Please design the piece that joins a cutter motor's shaft to its blade disc. Heights are from the disc's upper face, positive toward the motor above.

The shaft is 7.98 mm across. Its shoulder, 12 across, is at +11.5 and its end at -2.7, with an M4 thread in the end. A flat 0.5 deep runs from +4.3 to +11. The disc is 3 mm thick, with a centre hole that narrows from 14.3 below to 14.1 above, and three 4.5 mm holes on a 27 mm circle. The mower's deck lies 9 mm above the disc, with a 37 mm hole round the shaft. The motor's face is at +12, and the motor is lowered onto the deck with the hub already on its shaft, so the hub must pass that hole.

The motor gives 0.36 Nm at its peak and runs at 3,000 rpm, in wet grass. The disc must run true and come off for replacement. 40,000 a year.

Running true matters most at 3,000 rpm, so the bore, the disc's seat and the pilot that centres it are all turned, from 6061-T6 bar. Aluminium is light and doesn't rust in wet grass.

The pilot is 14 mm across and 3.2 long, which fills the disc's hole. Above it a flange 36 across and 4.5 thick gives the disc a broad seat and holds three M4 threads on the 27 mm circle.

A boss 20 across rises to the shaft's shoulder at 11.5. The hub is 14.7 long and the shaft below its shoulder 14.2, so a screw with a washer in the shaft's end clamps the hub and not the shaft. An M4 set screw at 8 mm height presses on the flat and keys the hub. The flat pushes square to itself, at worst on the edge of the screw's 2.5 mm tip, 1.25 mm off its middle. At 0.36 Nm, with no help from the clamped faces' friction, the screw sees 0.36 / 0.00125 = 288 N. That is 33 MPa on its 8.78 mm² section, which an M4 screw carries easily.

The part in OpenSCAD (millimetres):

```openscad
// Cutter hub.

$fn = 96;

eps = 0.01;

hub_pcd = 27;
hub_bolt_d = 4;
hub_top = 11.5;
hub_pilot = [14, 3.2];  // diameter, height
hub_bore = 8;
flange_d = 36;
flange_t = 4.5;
boss_d = 20;
set_screw_z = 8;
set_screw_d = 4;  // M4
chamfer = 0.5;

// The pilot and the disc's seat; the flange and the boss.
module hub_profile() {
    bore = hub_bore / 2;
    r = hub_pilot[0] / 2;
    low = -hub_pilot[1];
    flange = flange_d / 2;
    boss = boss_d / 2;

    polygon([
        [bore, low],
        [r - chamfer, low],
        [r, low + chamfer],
        [r, 0],
        [flange - chamfer, 0],
        [flange, chamfer],
        [flange, flange_t - chamfer],
        [flange - chamfer, flange_t],
        [boss, flange_t],
        [boss, hub_top - chamfer],
        [boss - chamfer, hub_top],
        [bore + chamfer, hub_top],
        [bore, hub_top - chamfer]
    ]);
}

module hub_bolts() {
    for (a = [60, 180, 300])
        rotate([0, 0, a])
            translate([hub_pcd / 2, 0, -eps])
                cylinder(d = hub_bolt_d, h = flange_t + 2 * eps);
}

module set_screw() {
    translate([0, 0, set_screw_z])
        rotate([0, 90, 0])
            cylinder(d = set_screw_d, h = boss_d / 2 + 1);
}

difference() {
    rotate_extrude() hub_profile();
    hub_bolts();
    set_screw();
}
```
